We need the dark brow over the face window of a toy robot's helmet. Measure x from the middle, y backward from the helmet's side seam and z up from the floor.

- The helmet is round about an upright axis at y = 0.8: radius 45.9 mm at z 169, 42.6 at z 183.5. Its wall is 1.6 mm.
- The window's top edge runs from z 176.4 in the middle to 171.6 at x = ±36. Hide that edge.
- The wall has two 5.2 mm holes along y, at x = ±19, z 179.6.
- Behind them the lens offers two floors, 1.5 mm thick with 2.5 mm holes, front faces at y = -31.5. Brow and lens hold each other there.
- A forehead lamp starts at z 193, and the tip of the crest below it at about z 190. Round ear collars reach forward to y = -18.6.
- A chin guard stands 2.4 mm proud of the helmet. On each side its top end runs from z 169.5 at x = ±36.7 to z 168 at x = ±41.4.

No screw may show in front. Children will pick at the edges. 100,000 a year, glossy black.

The band must follow the helmet closely and hold from behind. I mould it in ABS, which takes a gloss and is tough enough for thin edges. It draws straight forward, along the holes.

Its back follows the helmet's skin with 0.05 mm of gap, so fingernails find little to lift where it lies on the wall. It is about 3 mm thick in the middle and thins to about 1.8 mm at its ends. The outer edge is rounded by 1 mm. The lower edge laps the window's top by about 1.5 mm and hides it. This lap is the weak spot: it has no wall behind it, and a nail can enter the gap of about 1.6 mm in front of the lens. There only the screws and the band's own stiffness hold, so pull on that edge of the first mouldings, midway and near the ends. The ends stop at y = -22.6, 4 mm ahead of the ear collars, and clear the chin guard below them by about 0.4 mm.

Two posts, 4.8 mm at their tips, pass through the wall and end on the lens at y = -31.5. Each has a blind pilot hole about 7 mm deep for a 2.3 by 8 mm thread-forming screw. Past the lens's floor, 6.5 mm of the screw enters the post, and the front stays whole. A shallow notch, 16 mm wide and 1 mm deep, marks the top edge.

CAD program (CadQuery, mm):

```python
"""Brow band."""

import math
import cadquery as cq

LEFT, RIGHT = 1, -1  # the robot's own left is +x
HANDS = (RIGHT, LEFT)
DRAFT, BORE_DRAFT = 0.7, 0.55
FAR = 60  # clear of every shell
GAP = 0.05  # between trim and the shell it lies on
PILOT_D = 1.8
BOSS_D = 4.8
HELMET = [(29.5, 122.3), (37.5, 129.5), (43.4, 142), (46.1, 157), (45.9, 169), (42.6, 183.5), (34.7, 197), (20, 208.3), (0, 213)]
HELMET_SET = 0.8
BROW_TOP = [(0, 188), (13, 187), (25, 183.8), (38, 177.6)]
BROW_BOTTOM = [(0, 174.8), (19, 173.8), (31, 171.6), (40.6, 168.6)]
BROW_SWELL, BROW_END = 0.6, -22.6  # thickness added all over, square to the skin; where the ends stop
BROW_RISE, BROW_POSTS, BROW_POST_END = 2.4, [(hand * 19, 179.6) for hand in HANDS], -31.5

NORMAL = cq.Vector(0, 0, 1)  # of the flat outlines


def slope(angle):
    return math.tan(math.radians(angle))


def across(half):
    """The points of a symmetric curve from side to side, given those from the middle outward."""
    return [cq.Vector(x, z) for x, z in half[:0:-1] + [(-x, z) for x, z in half]]


def corner(curve, end, inward, point, square, radius):
    """The arc from a curve to the straight side at its end, and where on the curve it starts.

    The side passes through the point, and square is its unit normal into the outline.
    """
    near, far = end, abs(end - 0.1)
    for _ in range(50):
        t = (near + far) / 2
        start = curve.positionAt(t)
        centre = start + NORMAL.cross(curve.tangentAt(t)) * (inward * radius)
        if (centre - point).dot(square) < radius:
            near = t
        else:
            far = t
    stop = centre - square * radius
    middle = centre + (start + stop - centre * 2).normalized() * radius
    return cq.Edge.makeThreePointArc(start, middle, stop), t


def band(one, other, radius):
    """The outline between two symmetric curves, with rounded corners."""
    a, b = across(one), across(other)
    top, bottom = cq.Edge.makeSpline(a), cq.Edge.makeSpline(b)
    sides, top_ends, bottom_ends = [], [], []
    for end in (0, 1):
        point = a[-end]
        square = (b[-end] - point).normalized().cross(NORMAL) * (1 - 2 * end)
        upper, t = corner(top, end, 1, point, square, radius)
        lower, u = corner(bottom, end, -1, point, square, radius)
        sides.append([upper, cq.Edge.makeLine(upper.endPoint(), lower.endPoint()), lower])
        top_ends.append(top.paramAt(t))
        bottom_ends.append(bottom.paramAt(u))
    edges = [top.trim(*top_ends), *sides[1], bottom.trim(*bottom_ends), *sides[0][::-1]]
    return cq.Face.makeFromWires(cq.Wire.assembleEdges(edges))


def boss(x, z, tip, root, pilot=PILOT_D):
    """A screw boss with its pilot hole and lead-in."""
    lead, long, mouth = math.copysign(0.3, root - tip), abs(root - tip), pilot / 2 + 0.04
    profile = [
        (mouth + 0.3, tip),
        (BOSS_D / 2, tip),
        (BOSS_D / 2 + long * slope(DRAFT), root),
        (mouth - long * slope(BORE_DRAFT), root),
        (mouth, tip + lead),
    ]
    plane = cq.Plane(origin=(x, 0, z), xDir=(0.6, 0, 0.8), normal=(-0.8, 0, 0.6))
    return cq.Workplane(plane).polyline(profile).close().revolve(360, (0, 0, 0), (0, 1, 0))


def dome(inset=0):
    """The bare helmet, a wall's inset inside its skin."""
    profile = cq.Edge.makeSpline(
        [cq.Vector(*p) for p in HELMET],
        [cq.Vector(1, 0.7).normalized(), cq.Vector(-1, 0)],
        scale=False,
    )
    points = [
        profile.positionAt(k / 12) + NORMAL.cross(profile.tangentAt(k / 12)) * inset
        for k in range(13)
    ]
    return (
        cq.Workplane("YZ", origin=(0, HELMET_SET, 0))
        .spline(points, tangents=[profile.tangentAt(0), profile.tangentAt(1)], scale=False)
        .lineTo(0, points[0].y)
        .close()
        .revolve(360, (0, 0, 0), (0, 1, 0))
    )


skin, face = dome(), dome(-BROW_SWELL)
outline = band(BROW_TOP, BROW_BOTTOM, 1.4)

# the band stands proud of the helmet, with its front edge rounded
back = cq.Plane.named("XZ", (0, -0.5, 0))
brow = (
    cq.Workplane(back)
    .add(outline.moved(back.location))
    .extrude(FAR - 0.5)
    .intersect(face.translate((0, -BROW_RISE, 0)))
    .faces("<Y")
    .edges()
    .fillet(1)
)

# shallow notch at the top of the middle
notch = (
    cq.Workplane("XZ", origin=(0, -30, BROW_TOP[0][1] - 0.3))
    .rect(16, 4.6)
    .extrude(FAR - 30)
    .edges("|Y")
    .fillet(1)
    .cut(face.translate((0, 1 - BROW_RISE, 0)))
)
brow = brow.cut(notch)

# hollow to the helmet's skin, leaving the screw posts
hollow = skin.translate((0, -GAP, 0))
for x, z in BROW_POSTS:
    hollow = hollow.cut(boss(x, z, BROW_POST_END, -FAR))
brow = brow.cut(hollow)

# square ends
ends = cq.Workplane("XZ", origin=(0, BROW_END, 180)).rect(2 * FAR, 2 * FAR).extrude(-FAR)
brow = brow.cut(ends)

result = brow
```
